The bending axis of a robot wrist has a reducer whose outer end is open. Close it, keep its grease in and coolant out to IP65, and leave a way to fill it.

Datum is the outer face of the reducer's flange, which is 222 mm in diameter. Twelve M8 screws of grade 12.9 on a 200 mm circle hold the flange to the wrist by friction, against up to 4.5 kN m from the drive, and can hold your part as well. Inside them the reducer's body, 175.94 mm in diameter, stands 8 mm proud. In the middle a 28 mm shaft end turns at up to 3,600 rpm and reaches 9.6 mm. An O-ring of 176 × 2 mm is in stock. The fill plug is M12 and reaches 9 mm into its hole.

It swings with the wrist, so keep it light. There is no pressure inside and no outside load beyond knocks. 400 a year.

A round lid that must be light and tight is best turned from aluminium; 6061-T6 also takes a thread and a knock.

The recess is 176 mm in diameter and 10 mm deep. It centres the cap on the reducer's body and clears the turning shaft end by 0.4 mm. A step of 181.2 × 1.5 mm at its mouth holds the 2 mm O-ring, which is squeezed by 0.5 mm when the cap seats metal to metal.

The rim uses the reducer's own twelve screws, through 9 mm holes, so it needs no others. It is 12 mm thick. Inside the screws the cap steps up to 20 mm at a diameter of 182 mm, which clears their 13 mm heads by 2.5 mm.

Bare heads are too much for this rim. A fully tightened screw pulls with about 29 kN, and between a 13 mm head and a 9 mm hole lie 69 mm²: 420 MPa, where 6061-T6 yields at about 275. The heads would sink in and the reducer's clamp would slacken. So each screw gets a hardened washer of 16 mm, which brings the pressure to about 210 MPa and still clears the step by 1 mm. It is 1.6 mm thick, so rim and washer add 13.6 mm to the screws' grip.

Over the 10 mm recess, the height of 20 mm leaves a 10 mm floor, enough for the threads of two M12 plugs.

One hole at the centre isn't enough to fill the reducer properly. It opens onto the shaft end, 0.4 mm away, and the air would have no other way out, so grease pumped in would press on the reducer's seals. A second M12 hole with a plug therefore lies 60 mm from the centre, where the gap behind the floor is 2 mm. With the cap facing up, grease goes in there and air leaves by the middle hole.

The part in CadQuery (millimetres):

```python
"""A5 cap."""

import cadquery as cq

LEAD_IN = 0.5
GLAND = (2.6, 1.5)

# Reducer: body and rim diameters, and its case's bolt ring: circle, count, thread.
BODY = 176
RIM = 222
CASE_RING = (200, 12, 8)

rim, boss, recess = RIM / 2, 182 / 2, BODY / 2
gland = recess + GLAND[0]

# The profile of (radius, length), with a chamfer on each outer corner.
profile = [
    (0, 10),
    (recess, 10),
    (recess, GLAND[1] + LEAD_IN),
    (recess + LEAD_IN, GLAND[1]),
    (gland, GLAND[1]),
    (gland, LEAD_IN),
    (gland + LEAD_IN, 0),
    (rim - LEAD_IN, 0),
    (rim, LEAD_IN),
    (rim, 12 - LEAD_IN),
    (rim - LEAD_IN, 12),
    (boss, 12),
    (boss, 20 - LEAD_IN),
    (boss - LEAD_IN, 20),
    (0, 20),
]
cap = cq.Workplane("XZ").polyline(profile).close().revolve(360, (0, 0), (0, 1))

# A hardened 16 mm washer lies under each screw's head.
cap = (
    cap.copyWorkplane(cq.Workplane("XY", origin=(0, 0, 12)))
    .polarArray(CASE_RING[0] / 2, 180 / CASE_RING[1], 360, CASE_RING[1])
    .hole(9)
)

# Oil plugs: grease goes in by the outer plug's hole, and air leaves by the middle one.
cap = (
    cap.copyWorkplane(cq.Workplane("XY", origin=(0, 0, 20)))
    .pushPoints([(0, 0), (60, 0)])
    .hole(12)
)

result = cap
```
